- Takes the knob; passes turning to a rotor and pressing to a switch below.
- Heights from the board's top, z = 0; the tip may reach z 20.3.
- Knob: 6 mm D-bore, 4.5 mm across the flat, at least 6 mm of flat.
- Bushing: 4 mm bore from z 5.9 to its top at z 11.2; below z 5.9 it widens at 45° to seat the ring.
- Retaining ring: 0.35 mm wire, 3.65 mm inside, centred at z 5.55; pushed on from below.
- Rotor slot: 3.6 mm round with flats 1.85 mm apart, open at the top at z 4.0. The shaft slides in it; at most 3° of slack.
- Switch pusher: top face at z 2.8.
- Stroke 0.5 mm down.
- Loads: push 98 N, pull 98 N, torque up to 10 mN·m.
- 500,000 a year.

Turning this from bar at half a million a year would waste time and metal. It is die-cast zinc, parted along its axis so that the D-flat and the blade's flats draw. Apart from facing the tip, only the journal and the ring groove are turned, because they need to be round and true.

The head is 6 mm across with 6.7 mm of flat and ends at z 20.3. Its shoulder sits at z 11.9, so 0.2 mm stays free above the bushing when pressed. The journal is 3.95 mm, with 0.05 mm of play.

Below it, a blade of 3.4 x 1.8 mm reaches down to z 2.8 and sits 1.2 mm deep in the slot at rest. Its slack is 0.05 / 1.44 mm, or 2°. A short cone between blade and journal spreads the ring as it is pushed on.

The groove is 0.15 mm deep. Under a 98 N pull the round wire bears on the rim of its lower wall, about 10 mm long: about 10 N/mm, to be proved by a pull test. Edges at both ends are chamfered to lead the knob and the blade in.

CAD program (CadQuery, mm):

```python
"""Shaft."""

import math
import cadquery as cq

TUBE_Z = 11.2
CHAMFER = 0.5
BORE_D = 4
SEAT_Z = 5.9
SHAFT_D, SHAFT_FLAT, SHAFT_Z, EDGE, STROKE = 6, 4.5, 20.3, 0.3, 0.5
FLAT_L, JOURNAL_D = 7, BORE_D - 0.05
FLOAT, RESERVE = 0.1, 0.2                                       # end float at rest, and room under the shoulder when pressed
DRIVE_D = 3.4
DRIVE_W = 1.8
TIP_Z, BLADE_Z, LAND_Z, LEAD_IN = 2.8, 4.7, 5.1, 0.15
WIRE_D = 0.35
GROOVE_D = 3.65
GROOVE_W = 0.4
SHOULDER_Z = TUBE_Z + STROKE + RESERVE
RING_R = (GROOVE_D + WIRE_D) / 2
RING_Z = SEAT_Z - (RING_R - BORE_D / 2) - WIRE_D / math.sqrt(2) - FLOAT


def flatted(d, across, length):
    plane = cq.Workplane("XY", origin=(0, 0, TIP_Z))
    return plane.circle(d / 2).extrude(length).intersect(plane.rect(across, 2 * d).extrude(length))


head, journal, groove, seat = SHAFT_D / 2, JOURNAL_D / 2, GROOVE_D / 2, RING_Z - WIRE_D / 2
body = (
    cq.Workplane("XZ")
    .polyline([
        (0, BLADE_Z), (DRIVE_D / 2, BLADE_Z), (journal, LAND_Z), (journal, seat), (groove, seat),
        (groove, seat + GROOVE_W), (journal, seat + GROOVE_W), (journal, SHOULDER_Z), (head - EDGE, SHOULDER_Z),
        (head, SHOULDER_Z + EDGE), (head, SHAFT_Z - CHAMFER), (head - CHAMFER, SHAFT_Z), (0, SHAFT_Z),
    ])
    .close()
    .revolve(360, (0, 0, 0), (0, 1, 0))
)

flat, low = SHAFT_FLAT - head, SHAFT_Z - FLAT_L
flat_cut = (
    cq.Workplane("XZ")
    .polyline([(flat, low), (head, low), (head, SHAFT_Z), (flat - EDGE, SHAFT_Z), (flat, SHAFT_Z - EDGE)])
    .close()
    .extrude(head, both=True)
)

# drive end
blade = flatted(DRIVE_D, DRIVE_W, BLADE_Z - TIP_Z)

result = body.cut(flat_cut).union(blade).faces("<Z").edges().chamfer(LEAD_IN)
```
